The board is the stiff base of a drum stool's padded seat, between a foam pad above and a four-armed metal bracket below. With the post's axis as origin and y to the front, the finished seat's outline has corners at (±172, −137), (±178, 8), (±85, 110) and (±39, 175) mm, rounded by 75, 50, 100 and 50 mm, and a 1 mm cover wraps the edge and is fastened underneath. Bracket screws at (±56.6, ±56.6) mm reach 13.9 mm above the board's underside into M6 tee nuts with 7.7 mm barrels, 10.7 mm long; the sitter may put 1,250 N at 115 mm ahead of the axis, and 20,000 boards are needed a year.

The board must hold staples and tee nuts, and must not break off ahead of the front screws. Plywood does this and is routed to outline in one set-up, underside up.

It follows the seat's outline 1 mm inside, to leave room for the cover. At 15 mm thick it keeps the screw tips 1.1 mm below the foam. Strength is ample: 1,250 N × 58.4 mm ahead of the front screws, over the 249 mm of wood left there, gives about 8 MPa.

The lower rim is rounded by 8 mm, so the cover turns under without a hard crease. Four 8 mm holes take the tee nuts' barrels, and three more of 8 mm are vents.

The model, in FreeCAD:

```python
"""Board."""

import math
import FreeCAD as App
import Part
from FreeCAD import Vector

SEAT_CORNERS = [(172, -137, 75), (178, 8, 50), (85, 110, 100), (39, 175, 50)]  # x, y, radius of the right half
COVER_T = 1
BOARD_T = 15
BOARD_EDGE = 8
VENTS, VENT_D = [(-110, -60), (110, -60), (0, 110)], 8
ARM_ANGLES = (45, 135, 225, 315)
ARM_R = 80
TEE_NUT_HOLE = 8
SEAT_SCREWS = [(ARM_R * math.cos(math.radians(a)), ARM_R * math.sin(math.radians(a))) for a in ARM_ANGLES]


def seat_plan(inset):
    """The seat from above, so far inside the finished seat's outline."""
    corners = SEAT_CORNERS + [(-x, y, r) for x, y, r in reversed(SEAT_CORNERS)]
    points = [Vector(x, y, 0) for x, y, _ in corners]
    arcs = []  # start, middle and end of each rounded corner
    for i, (_, _, radius) in enumerate(corners):
        corner = points[i]
        back = (points[i - 1] - corner).normalize()
        ahead = (points[(i + 1) % len(points)] - corner).normalize()
        inward = (back + ahead).normalize()
        half = back.getAngle(ahead) / 2
        length = radius / math.tan(half)
        middle = corner + inward * (radius / math.sin(half) - radius)
        arcs.append((corner + back * length, middle, corner + ahead * length))

    edges = []
    for i, (start, middle, end) in enumerate(arcs):
        edges.append(Part.Arc(start, middle, end).toShape())
        edges.append(Part.LineSegment(end, arcs[(i + 1) % len(arcs)][0]).toShape())
    return Part.Face(Part.Wire(edges)).makeOffset2D(-inset)


board = seat_plan(COVER_T).extrude(Vector(0, 0, BOARD_T))
board = board.makeFillet(BOARD_EDGE, [e for e in board.Edges if e.BoundBox.ZMax < BOARD_T / 2])
for places, d in ((SEAT_SCREWS, TEE_NUT_HOLE), (VENTS, VENT_D)):
    holes = [Part.makeCylinder(d / 2, BOARD_T, Vector(x, y, 0)) for x, y in places]
    board = board.cut(holes)

result = board
Part.show(result)
```
